This shaft joins a drone motor's rotor to its bearings and carries the propeller. Heights are from the motor's mounting face. Two bearings of 3 mm bore have their inner rings, 4.3 mm across, at 2 to 5 mm and 7.3 to 10.3 mm. Below the lower one, an O-ring of 1 mm cord is to be squeezed by 0.25 mm against a washer, to take out end float; an M1.6 screw from below holds the washer. The aluminium rotor hub has a 5.5 mm bore from 12.3 to 14.3 mm, with a 7 mm recess under it from 11.3 mm. On the hub's top sit a propeller 6.7 mm high with a 5.1 mm bore and an M5 lock nut 6.2 mm high, tightened with up to 2 N m. The hub drives the propeller directly. Thrust is up to 11 N, reached at 36,500 rpm; unloaded, the motor turns at 54,400 rpm on 22.2 V and at up to 61,700 rpm on a full pack's 25.2 V. The works needs 6,000 a year.

Everything on this shaft must run true, so it is turned in one piece from stainless steel 420, hardened and then ground. The 3 mm journal slides into both bearings. It ends at a 4.2 mm shoulder, which touches only the inner ring. The journal is 9.05 mm long, held to 0.02 mm, because that length sets the O-ring's squeeze. The M1.6 thread is in its lower end.

A collar, 7 mm across and 1.6 mm thick, sits 1 mm deep in the hub's recess. It is knurled to resist the nut's torque, and its face squares the rotor. Above it a 5.51 mm pilot presses into the 5.5 mm bore and centres the rotor.

The M5 stud ends at 27.5 mm, just above the nut, with 8 mm of thread. A 2 mm bore, 8 mm deep, lightens it. At 2 N m the nut pulls with at most about 2,000 N, which gives 180 MPa on the remaining 11 mm², well within hardened steel.

CAD program (build123d, mm):

```python
"""Motor shaft."""

from build123d import *

M16_CORE = 1.25
COLUMN_H = 10.3
BEARING_BORE = 3
BEARING_W = 3
BEARING_ZS = (2, COLUMN_H - BEARING_W)
JOURNAL_D = BEARING_BORE
PRELOAD_CORD, PRELOAD_SQUEEZE = 1, 0.25  # an O-ring 3 x 1 under the lower bearing loads both bearings with about 10 N
SHAFT_END = BEARING_ZS[0] - PRELOAD_CORD + PRELOAD_SQUEEZE
RING_Z, RING_H = 5.3, 6
HUB_Z = RING_Z + RING_H
SEAT_Z = 14.3
BELL_BORE = 5.5
SHAFT_D = 5
SHAFT_TOP = 27.5
SHAFT_PRESS = 0.01
SHOULDER_D, COLLAR_D, COLLAR_T, COLLAR_IN = 4.2, 7, 1.6, 1  # the collar is knurled up to 7.15 and cuts its own teeth in the hub
COLLAR_TOP = HUB_Z + COLLAR_IN
SHAFT_HOLLOW_D, SHAFT_HOLLOW_L = 2, 8
END_SCREW, END_THREAD, END_DRILL = 1.6, 3.5, 4.5


def turned(points):
    """A section to revolve about z, from (radius, height) points."""
    return Plane.XZ * Face(Wire.make_polygon(points))


def tapped(d, core, thread, drilled):
    """A blind tapped hole that runs from the origin toward -z, with the drill's point."""
    with BuildPart(mode=Mode.PRIVATE) as hole:
        revolve(turned([(0, 0), (d / 2, 0), (d / 2, -thread), (core / 2, -thread), (core / 2, -drilled), (0, -drilled - 0.3 * core)]), Axis.Z)
    return hole.part


def shaft_profile():
    """Radius and height from the lower end up: journal, shoulder, knurled collar, the pilot that centres the bell, the propeller's M5 stud."""
    low, journal, seat, stud = SHAFT_END, JOURNAL_D / 2, (BELL_BORE + SHAFT_PRESS) / 2, SHAFT_D / 2
    return [(journal - 0.2, low), (journal, low + 0.2), (journal, COLUMN_H), (SHOULDER_D / 2, COLUMN_H), (SHOULDER_D / 2, COLLAR_TOP - COLLAR_T),
            (COLLAR_D / 2, COLLAR_TOP - COLLAR_T), (COLLAR_D / 2, COLLAR_TOP), (seat, COLLAR_TOP), (seat, SEAT_Z - 0.35), (stud, SEAT_Z - 0.05),
            (stud, SHAFT_TOP - 0.5), (stud - 0.5, SHAFT_TOP)]


hollow = SHAFT_HOLLOW_D / 2
with BuildPart() as shaft:
    revolve(turned([(0, SHAFT_END), *shaft_profile(), (hollow, SHAFT_TOP), (hollow, SHAFT_TOP - SHAFT_HOLLOW_L),
                    (0, SHAFT_TOP - SHAFT_HOLLOW_L - 0.3 * SHAFT_HOLLOW_D)]), Axis.Z)
    with Locations(Pos(0, 0, SHAFT_END) * Rot(180, 0, 0)):
        add(tapped(END_SCREW, M16_CORE, END_THREAD, END_DRILL), mode=Mode.SUBTRACT)

result = shaft.part
```
